A 400 W servo drives a toothed belt inside a robot's elbow, and something must hold it to the housing wall and let a fitter set the belt's tension.

Use the motor's axis as the origin, with x along the belt. The motor has a 60 mm square flange, a 50 mm pilot 3 mm high, and four holes for M4 on a 70 mm circle at 45 degrees. The wall has two M5 threads at y = ±39 and a machined seat: 66 mm square, with an ear round each thread that reaches to y = ±49.5. The other pulley is fixed, 60 mm away. The axis needs 1.5 mm of adjustment each way.

Motor and belt go in together from the motor's side, where there is the only access. Peak belt pull is about 150 N. The room is dry. 200 a year.

The holes in the motor's flange are round, so its own screws can't also do the adjusting. A separate plate is screwed to the motor on the bench and then slides on the wall.

It is a 62 mm square with an ear above and below, 96 mm high overall. That fits the machined seat with 2 mm to spare each way along the belt, more than the adjustment uses. The ears stand clear of the motor, so their M5 screws are reached from behind.

Their slots are 5.5 mm wide and lie along the belt, giving 1.5 mm each way. A 50.3 mm hole takes the motor's pilot and lets the shaft through; the pulley goes on afterwards.

The plate is 6 mm thick, so the four M4 threads tapped through it are 6 mm long. S235 is cut by laser, tapped in a jig, tumbled and zinc plated.

The model, in CadQuery:

```python
"""Motor plate 4."""

import cadquery as cq

SERVO_4_PCD, SERVO_4_BOLT, SERVO_4_PILOT = 70, 4, 50
MOTOR_PLATE_T, PLATE_EAR = 6, 39


def eared(w, r):
    """A square with an ear at each end: the outline of a motor plate."""
    a = w / 2 - r
    points = [(0, PLATE_EAR), (-a, a), (-a, -a), (0, -PLATE_EAR), (a, -a), (a, a)]
    return cq.Workplane("XY").polyline(points).close().offset2D(r)


result = (
    eared(62, 9)
    .extrude(MOTOR_PLATE_T)
    .faces(">Z")
    .workplane(origin=(0, 0, 0))
    .tag("top")
    .pushPoints([(0, PLATE_EAR), (0, -PLATE_EAR)])
    .slot2D(3 + 5.5, 5.5)
    .cutThruAll()
    .workplaneFromTagged("top")
    .hole(SERVO_4_PILOT + 0.3)
    .workplaneFromTagged("top")
    .polarArray(SERVO_4_PCD / 2, 45, 360, 4)
    .hole(SERVO_4_BOLT)
)
```
